- Protects the soft foam under a floating tracked robot from stones and kerbs.
- The foam block is closed-cell PVC of 50 kg/m³, 236 mm wide. Its underside, from the datum (ground level, and the corner where the front slope meets the level part):
  - level for 385 mm, 25.5 mm above the ground
  - front slope 28°, rising 51 mm
  - rear slope 30°, rising 36 mm
  - both corners rounded to 58.5 mm
- Ground clearance is scarce: at least 22 mm must stay free under the finished belly.
- Worst load: the laden robot, 30 kg or about 300 N, grounded on a stone and dragged off.
- The robot must float, so every 100 g counts.
- Fresh water, mud, frost and sun.
- Yearly need: 5.

Foam alone would be gouged by the first kerb, so it gets a hard skin that slides. ABS sheet 1.5 mm thick does this and leaves 24 mm of clearance. It weighs about 0.2 kg; 3 mm would double that and cost another 1.5 mm of clearance.

ABS is only a little denser than water, so under water the skid hardly pulls the robot down. The foam behind it carries the load, and the sheet spreads the point of a stone, but only by a few millimetres all round. The foam crushes at about 0.6 MPa, so 300 N needs 500 mm², a spot 25 mm across. A blunt stone finds that; a sharp one under the robot's whole weight leaves a dent in sheet and foam.

It is one strip over the full 236 mm width, up both slopes, so no edge faces the ground in either direction of travel. The outer corners have a radius of 60 mm, which follows the foam.

The blank is a plain rectangle, scored with a knife along a steel rule, snapped, and bent hot over a form at two places. It must not go on the laser: ABS melts there and gives off poisonous fumes, hydrogen cyanide among them. It has no holes: it is glued to the foam over its whole face, so no screw head can catch.

CAD program (build123d, mm):

```python
"""Skid. A skin that takes stones and kerbs off the pontoon's foam.

x runs across from the middle, y aft, and z up from the ground; the brief's front corner lies at y = -196.
"""

from math import cos, radians, sin, tan
from build123d import *

KEEL_Z = 64
PONTOON_T, PONTOON_LAYERS, PONTOON_BOW = 59, 4, (-292, 75)
PONTOON_Z, PONTOON_SLOPE, PONTOON_R, SKID_T = 24, 28, 60, 1.5
PONTOON_HEEL_Y, PONTOON_HEEL_SLOPE, PONTOON_END = 190, 30, 4  # the heel rises with the tracks and stays inside their outline
PONTOON_FOOT_Y = PONTOON_BOW[0] + (PONTOON_BOW[1] - PONTOON_Z) / tan(radians(PONTOON_SLOPE))
PONTOON_BACK = PONTOON_HEEL_Y + (KEEL_Z - PONTOON_END - PONTOON_Z) / tan(radians(PONTOON_HEEL_SLOPE))


def rounded(*corners):
    """An outline through corners (x, y, radius)."""
    with BuildSketch(mode=Mode.PRIVATE) as outline:
        Polygon(*[corner[:2] for corner in corners], align=None)
        for x, y, r in corners:
            if r:
                fillet(outline.vertices().sort_by_distance((x, y, 0))[0], r)
    return outline.sketch


def pontoon_line(inset):
    """Corners of the pontoon's underside, this far above the skid's outer face."""
    (y, z), fore, aft = PONTOON_BOW, radians(PONTOON_SLOPE), radians(PONTOON_HEEL_SLOPE)
    return [(y + inset * sin(fore), z + inset * cos(fore), 0), (PONTOON_FOOT_Y + inset * tan(fore / 2), PONTOON_Z + inset, PONTOON_R - inset),
            (PONTOON_HEEL_Y - inset * tan(aft / 2), PONTOON_Z + inset, PONTOON_R - inset), (PONTOON_BACK - inset * sin(aft), KEEL_Z - PONTOON_END + inset * cos(aft), 0)]


with BuildPart() as skid:
    extrude(Plane.YZ * rounded(*pontoon_line(0), *reversed(pontoon_line(SKID_T))), PONTOON_LAYERS * PONTOON_T / 2, both=True)

result = skid.part
```
